This arm joins a truck's steering handle to its pivot. It folds from upright to 85° forward. Datum: the pivot's axis with the arm upright; y rearward, z up, in mm.

- It swings between two cheeks 69 apart, on two welded bosses of 24.9 diameter.
- A fixed 16 mm pin across the cheeks at (27, 25) stops its rear face at both ends of the swing.
- Its tail ends at z = −30 with a rear edge about 19 behind the axis, where a pin lifts it.
- A gas spring of 15 diameter runs inside it, from a fixed foot, 24 wide, at (−20, −20) to a cross screw in an 8 mm sleeve at (4, 215).
- Handle: fits over the top 48, up to z = 280, with four M5 screws from behind at x = ±15, z = 247 and 269, into a tapped plate, 46 × 40 × 6.35, tacked inside the rear wall.
- A 4 mm lead and a 3 mm one run up inside.
- A person pulls with 300 N, 400 above the pivot.
- 200 a year, indoors.

Spring and leads both run inside, so a tube is the natural form. Stock rectangular tube, 63.5 × 38.1 × 3 mm in S235, leaves 2.75 mm to each cheek and puts the rear edge 19 mm behind the axis. It is sawn to 310 mm.

The spring's foot lies just ahead of the tube's front wall, so the spring has to pass through that wall. A slot 28 mm wide, open at the tail and ending at z = 138, lets it and its foot through over the whole swing. The slot weakens the lower part, and at the pivot the holes for the bosses cut the sides too. Even with these counted as open, 300 N × 400 mm = 120 N m gives only about 33 MPa there.

The other holes are plain drilling: 25 mm in both sides for the bosses, 8.1 mm for the spring's sleeve, and four of 5.5 mm at the back for the handle. With the bosses and the tapped plate welded in, the arm is powder-coated. The 8.1 mm holes, the bosses' bores and the plate's M5 threads are plugged for this, as a coat of 0.06 to 0.08 mm a face would use up the sleeve's 0.1 mm of play and clog the threads.

The part in CadQuery (millimetres):

```python
"""Tiller arm."""

import cadquery as cq


def four(a, b, centre=(0, 0)):
    return [(centre[0] + i * a, centre[1] + j * b) for j in (-1, 1) for i in (-1, 1)]


CLEAR = {3: 3.4, 4: 4.5, 5: 5.5, 6: 6.6, 8: 9, 10: 11, 12: 13.5}  # ISO 273 clearance holes
TUBE_WALL = 3
TILLER_Z = 885
TILLER_ARM = (63.5, 38.1)
TILLER_TAIL = 30
TILLER_TOP = 1165
GAS_SLOT_R = 14
GAS_SLOT_TOP = 124
GAS_HEAD = (4, 215)
GRIP_Z = 1117
GRIP_SCREWS = four(15, 11, (0, 26))


def bar(wide, high, r):
    """A bar with round corners, as long as the arm."""
    return (
        cq.Workplane("XY", origin=(0, 0, -TILLER_TAIL))
        .rect(wide, high)
        .extrude(TILLER_TOP - TILLER_Z + TILLER_TAIL)
        .edges("|Z")
        .fillet(r)
    )


wide, deep = TILLER_ARM

tube = bar(wide, deep, 2 * TUBE_WALL).cut(bar(wide - 2 * TUBE_WALL, deep - 2 * TUBE_WALL, TUBE_WALL))

# way for the gas spring
gas_slot = (
    cq.Workplane("XZ", origin=(0, -deep / 2, 0))
    .center(0, (GAS_SLOT_TOP - TILLER_TAIL) / 2)
    .slot2D(GAS_SLOT_TOP + TILLER_TAIL + 2 * GAS_SLOT_R, 2 * GAS_SLOT_R, 90)
    .extrude(TUBE_WALL, both=True)
)

pivot_holes = cq.Workplane("YZ").circle(25 / 2).extrude(wide, both=True)
gas_head_holes = cq.Workplane("YZ").pushPoints([GAS_HEAD]).circle(8.1 / 2).extrude(wide, both=True)

grip_holes = (
    cq.Workplane("XZ", origin=(0, deep / 2, GRIP_Z - TILLER_Z))
    .pushPoints(GRIP_SCREWS)
    .circle(CLEAR[5] / 2)
    .extrude(TUBE_WALL, both=True)
)

result = tube.cut(gas_slot).cut(pivot_holes).cut(gas_head_holes).cut(grip_holes)
```
